Background: a steel column, open at the back, carries a lift gearbox on its top and guides a moving beam inside. This part is the column's right wall. Take y rearward from the slide's zero line, and heights from the foot that the wall is welded to.

- The foot reaches from y −76 to 196.
- The gearbox's support, with its top 311 mm up, lies between y −65 and −25 and is welded to the wall.
- A bracket on the beam crosses over the wall at y 117 to 122, and can come down to 260 mm, with the lift's buffers squeezed.
- A cable-chain bracket is screwed on outside, at y −33 and −6, 276 mm up, with M6 screws. Nuts inside can't be reached.
- The payload pushes fore and aft with up to 477 N when driven, 1,045 mm up. If the slide runs into its end buffers at 0.6 m/s, the payload's 125 kg stop within 15.5 mm and push there with at least 1,450 N on average.
- Annual need: 150.

The push causes the largest moment at the foot, 477 × 1.045 = 498 Nm when driven and 1,450 × 1.045 = 1,515 Nm on average against the buffers, so the wall is deepest there: 245 mm, from y −70 to 175. With a second wall opposite, that is only 2.5 and 7.6 MPa in 10 mm plate. Even a peak of three times the average would give 23 MPa, far below the 355 MPa at which S355 yields. The depth is for stiffness, as every small tilt grows on the way up to the load.

A full rectangle, 310 mm high, would be struck by the beam's bracket, which can come down to 260 mm. I cut the rear corner at 45°, from y −11 at the top. Where the bracket crosses, the wall is at most 182 mm high. The cut also saves 1.4 kg, and the 59 mm left at the top still covers the gearbox's support.

The plate is S355, laser-cut and welded. Two M6 threads go right through the 10 mm, so the chain bracket needs no nuts.

CAD program (CadQuery, mm):

```python
"""Column side, drawn lying flat: x runs rearward from the slide's zero line, y up from the foot, and z from the inner face to the outer."""

import cadquery as cq

SMALL_TOP = 77
PLATE_T = 25
X_SPACER_T = 33
CROSS_SKIM = 2
CROSS_Z = PLATE_T + SMALL_TOP + X_SPACER_T - CROSS_SKIM
CROSS_TOP = CROSS_Z + PLATE_T
SKIM = 1  # the column's seats are milled after welding
FOOT_SEAT = CROSS_TOP + SMALL_TOP
FOOT_Z, FOOT_T = FOOT_SEAT - SKIM, 20
FOOT_TOP = FOOT_Z + FOOT_T
COLUMN_H = 310
SIDE_T = 10
COLUMN_FRONT, COLUMN_REAR, SLOPE_FROM = -70, 175, -11
LOW_BRACKET_SCREWS = ((-33, -6), 530)

SIDE_OUTLINE = [(COLUMN_FRONT, 0), (COLUMN_REAR, 0), (COLUMN_REAR, COLUMN_H - (COLUMN_REAR - SLOPE_FROM)), (SLOPE_FROM, COLUMN_H), (COLUMN_FRONT, COLUMN_H)]
SIDE_HOLES = [(y, LOW_BRACKET_SCREWS[1] - FOOT_TOP) for y in LOW_BRACKET_SCREWS[0]]

result = (
    cq.Workplane("XY")
    .polyline(SIDE_OUTLINE)
    .close()
    .extrude(SIDE_T)
    .cut(cq.Workplane("XY").pushPoints(SIDE_HOLES).circle(6 / 2).extrude(SIDE_T))
)
```
